- It stiffens the thin top sheet of an extruder's cabinet where a weighing powder feeder stands, and takes the feeder's screws.
- Datum: the inner corner between two 40 mm square frame tubes, one along the left and one along the front; x to the right, y to the rear. The tubes' tops touch the top sheet, and so must this part.
- Feeder screws, M6, reaching 11 mm below the sheet, at x/y 46.6/60.3, 7.1/246.1, 359.6/126.8 and 320.1/312.7. The feeder stands 12° askew.
- An M6 screw for the feeder's locating block at 173.0/52.4.
- A cable grommet at 309.1/172.3. Its barbs are 31 mm across under the sheet.
- Load: feeder with a full hopper, 53 kg or 520 N. The scale needs a steady base.
- Dry side of the cabinet.
- One for each machine, 12 a year.

Five M6 threads are needed under a sheet too thin to hold them, on a steady base. I use a flat plate of 304, 393 × 340 × 8, laser-cut, tapped and welded along its left and front edges to the two tubes.

For a safe estimate I ignore the front tube and hang all 520 N on the farthest screw. The weakest section is at the window's left edge, where 150 mm of width is left: 520 N × 257 mm = 133 Nm over 1600 mm³, or 83 MPa. 304 yields above 200.

The window, 170 × 190 with 20 mm corners, lies between the screws and saves 2 kg. The cable hole is 40 mm, so the grommet's barbs can spread with 4.5 mm free all round.

One screw comes only 7.1 mm from the left edge. The tube welded along that edge backs the 4 mm of metal beside its thread.

The part in CadQuery (millimetres):

```python
"""Feeder pad. x and y run from the cabinet's front left corner, so the inner corner between the tubes lies at 997/155; z = 0 is the top face, which touches the sheet."""

import cadquery as cq

LENGTH = 2400
BULKHEAD_X = 955
SKIN = 2
TUBE = 40
HALF = TUBE / 2
POST_X = (SKIN + HALF, BULKHEAD_X + SKIN + HALF, 1686, LENGTH - SKIN - HALF)
BROW_Y = 135
PAD_T = 8
FEEDER_PAD_END = (1390, 495)
FEEDER_PAD_WINDOW = (1100, 1270, 250, 440, 20)
AXIS_Y = 250
ZONES = 9
SEGMENT = 120
INLET_X = 810
ZONE_X = [INLET_X - SEGMENT * (k + 0.5) for k in range(ZONES)]
FEEDER_SKEW = 12
HOOD_W = 236
BASE_SCREWS = [(x, y) for x in (280, 600) for y in (-95, 95)]
STOP_BLOCK_AT = (402, -HOOD_W / 2 - 11)
FEEDER_WAY = (560, -40)
FEEDER_WAY_D = 40
M6 = 6

FEEDER = cq.Workplane("XY", origin=(ZONE_X[0], AXIS_Y, 0)).transformed(rotate=(0, 0, FEEDER_SKEW))
FEEDER_HOLES = [*BASE_SCREWS, STOP_BLOCK_AT]

x0, y0 = POST_X[1] + HALF, BROW_Y + HALF
x1, y1 = FEEDER_PAD_END
pad = cq.Workplane("XY", origin=(x0, y0, -PAD_T)).box(x1 - x0, y1 - y0, PAD_T, centered=False)

u0, u1, v0, v1, radius = FEEDER_PAD_WINDOW
window = (
    cq.Workplane("XY", origin=(u0, v0, -PAD_T))
    .box(u1 - u0, v1 - v0, PAD_T, centered=False)
    .edges("|Z")
    .fillet(radius)
)

screws = FEEDER.pushPoints(FEEDER_HOLES).circle(M6 / 2).extrude(-PAD_T, combine=False)
grommet = FEEDER.pushPoints([FEEDER_WAY]).circle(FEEDER_WAY_D / 2).extrude(-PAD_T, combine=False)

result = pad.cut(window).cut(screws).cut(grommet)
```
